Please design the cover for a potted junction box on the back of a solar module. The potting does the sealing; the cover keeps out dirt, fingers and hail. It goes on last, straight down, without tools, by hand or machine, and is not meant to be reopened. Volume is 1.5 million a year.

The box measures 100 x 40 mm outside at the barbs' undersides, with 4 mm corners; from there its walls draw in by 1° up to the rim. Its mouth is 96 x 36 mm, with a 0.8 mm chamfer on the inner edge. Potting stands 2.5 mm below the rim.

Each long side has two barbs, 30 mm either side of the middle. They are 5 mm wide and stand 0.8 mm proud, with a ramp above and a flat underside 8.7 mm below the rim.

There is 7 mm of room above the rim. Weather is -40 to +85 °C for 25 years, and the material must be flame-retardant.

Pushed straight down and never reopened, this wants snaps moulded in one piece with the cover. PC V0 is flame-retardant and tough enough for them.

The plate is 1.8 mm thick and 100 x 44 mm, wide enough to cover the snaps. A spigot with a 1.3 mm wall enters the mouth with 0.3 mm of play each side. It is 2 mm deep, so it ends 0.5 mm above the potting. Its 0.8 mm chamfer, the rim's 0.8 and the play let the cover find the box from 1.9 mm off along its length. Across it the loops arrive first, with about 0.3 mm of play each side.

Four loops, 9 mm wide and 1.2 thick, hang over the barbs. Their windows give each barb 0.3 mm at the sides and below, and a 2 mm bar catches under it. To pass, a loop bends about 0.7 mm over 9 mm: 1.5 x 1.2 x 0.7 / 9² = 1.6% strain, which PC takes once. The roots have 0.4 mm fillets. Slides in the mould form the windows.

The part in build123d (millimetres):

```python
"""Lid. A plate on the box's rim, a spigot inside it, and four loops that snap over the barbs."""

from build123d import *

BOX_L = 100
BOX_W = 40
BOX_H = 14
BOX_R = 4
BOX_WALL = 2
DRAFT = 1
SEAT = 3.2
BARB_X, BARB_L, BARB_H, BARB_OUT = 30, 5, 2.5, 0.8
LID_T, LID_W, LID_PLAY, ROOT_R = 1.8, 44, 0.3, 0.4
SPIGOT_H, SPIGOT_T, LEAD_IN = 2, 1.3, 0.8  # spigot and rim are both chamfered
LOOP_W, LOOP_T, LOOP_BAR, LOOP_PLAY = 9, 1.2, 2, 0.1
CORE_D = 2.6
TERMINAL_T = 0.8
PARTING = SEAT + TERMINAL_T + CORE_D / 2  # height of the barbs' undersides above the box's bottom
BASE = (Align.CENTER, Align.CENTER, Align.MIN)


def lid_windows(side):
    with BuildPart() as windows:
        with Locations(*[(x, side * BOX_W, PARTING - BOX_H - LID_PLAY) for x in (-BARB_X, BARB_X)]):
            Box(BARB_L + 2 * LID_PLAY, BOX_W, BARB_H + BARB_OUT, align=BASE)
    return windows.part


loop_y, loop_l = BOX_W / 2 + LOOP_PLAY + LOOP_T / 2, BOX_H - PARTING + LID_PLAY + LOOP_BAR
with BuildPart() as lid:
    with BuildSketch():
        RectangleRounded(BOX_L, LID_W, BOX_R)
    extrude(amount=LID_T, taper=DRAFT)
    with BuildSketch():
        spigot = RectangleRounded(BOX_L - 2 * (BOX_WALL + LID_PLAY), BOX_W - 2 * (BOX_WALL + LID_PLAY), BOX_R - BOX_WALL)
        offset(spigot, -SPIGOT_T, mode=Mode.SUBTRACT)
    extrude(amount=-SPIGOT_H)
    chamfer(lid.faces().sort_by(Axis.Z)[0].outer_wire().edges(), LEAD_IN)
    with BuildSketch():
        with GridLocations(2 * BARB_X, 2 * loop_y, 2, 2):
            Rectangle(LOOP_W, LOOP_T)
    extrude(amount=-loop_l, taper=DRAFT / 2)
    border, middle = lid.faces().filter_by_position(Axis.Z, 0, 0).filter_by(Plane.XY).sort_by(SortBy.AREA)
    fillet(border.inner_wires().edges() + middle.edges(), ROOT_R)
    add([lid_windows(1), lid_windows(-1)], mode=Mode.SUBTRACT)

result = lid.part
```
